Behind each of the two locks of a cabinet's door, a cam swings through 90° to hold the door on its foam seal; 2,000 are needed a year, for damp plant rooms. It sits on the spindle's 7.9 mm square, against a shoulder, under an M5 screw with a 12 mm washer; seen from outside it points up when open and turns anticlockwise to the left, and a lug on the housing stops it both ways, 30° wide, centred 45° below the horizontal on the right, 7.8 to 9.5 mm from the axis and reaching 2.4 mm past the shoulder. Closed, it passes a strip whose edge is level with the shoulder, 20.5 to 22 mm from the axis, and bears behind a flange that starts at 34 mm and lies 4.5 mm deeper, with about 30 N (an estimate).

A flat cam would rub on the strip's edge and lie 4.5 mm too far forward to get behind the flange. So the arm is cranked by 4.5 mm at 20°, starting 14 mm from the axis. At the strip it has already dropped 6.5 × tan 20° = 2.4 mm. It ends 43 mm out, 9 mm behind the flange's edge, and is flat there.

I cut it from 3 mm S235 by laser, bend it twice and zinc plate it. With the load at the very tip, the moment is 30 × 43 = 1,290 N mm. Beside the square hole 19 − 8 = 11 mm of width remain, so the stress is 1,290 / (11 × 3² / 6) = 78 MPa, well below this steel's 235.

The hub has a notch of 120°. Less the lug's 30°, that leaves the 90° of swing, so the cam needs no separate stop. Inside the notch the hub keeps a 7.5 mm radius, with 2.1 mm of steel outside the square's corners.

The model, in CadQuery:

```python
"""Lock cam. Cranked to pass the door strip and bear behind the body's flange; z = 0 lies on the spindle's shoulder."""

import math
import cadquery as cq

depth = 210
body_d = 189
wall = 1.5
lock_turn = 90
lock_l = 18
cam_t, cam_w, cam_reach, cam_square, cam_knee, cam_slope, cam_tip_r = 3, 19, 43, 8, 14, 20, 5
cam_crank = depth - lock_l - (body_d - wall)
lock_lug = 30
lock_lug_at = -45
lock_lug_r = 7.8


def polar(r, angle):
    return r * math.cos(math.radians(angle)), r * math.sin(math.radians(angle))


cam_run = cam_crank / math.tan(math.radians(cam_slope))


def cam_plan(height, reach=cam_reach):
    """The cam seen along its spindle; the notch in its hub ends on the housing's lug."""
    r, notch = cam_w / 2, (lock_lug_at - lock_turn - lock_lug / 2, lock_lug_at - lock_turn / 2, lock_lug_at + lock_lug / 2)
    arm = (
        cq.Workplane("XY")
        .center(0, reach / 2)
        .rect(cam_w, reach)
        .extrude(-height)
        .edges("|Z and >Y")
        .fillet(cam_tip_r)
    )
    wedge = (
        cq.Workplane("XY")
        .polyline([(0, 0)] + [polar(2 * cam_w, angle) for angle in notch])
        .close()
        .extrude(-height)
    )
    hub = cq.Workplane("XY").circle(lock_lug_r - 0.3).extrude(-height)
    square = cq.Workplane("XY").rect(cam_square, cam_square).extrude(-height).edges("|Z").fillet(0.6)
    return cq.Workplane("XY").circle(r).extrude(-height).union(arm).cut(wedge).union(hub).cut(square)


t, lean = cam_t, cam_t * math.tan(math.radians(cam_slope / 2))
strip = (
    cq.Workplane("YZ")
    .polyline([(-cam_w, 0), (cam_knee, 0), (cam_knee + cam_run, -cam_crank), (cam_reach, -cam_crank), (cam_reach, -cam_crank - t),
               (cam_knee + cam_run - lean, -cam_crank - t), (cam_knee - lean, -t), (-cam_w, -t)])
    .close()
    .extrude(cam_w, both=True)
)
for y, z, bend_r in [
    (cam_knee, 0, 2 * t),
    (cam_knee + cam_run, -cam_crank, t),
    (cam_knee + cam_run - lean, -cam_crank - t, 2 * t),
    (cam_knee - lean, -t, t),
]:
    strip = strip.edges(cq.selectors.NearestToPointSelector((0, y, z))).fillet(bend_r)

result = strip.intersect(cam_plan(cam_crank + t))
```
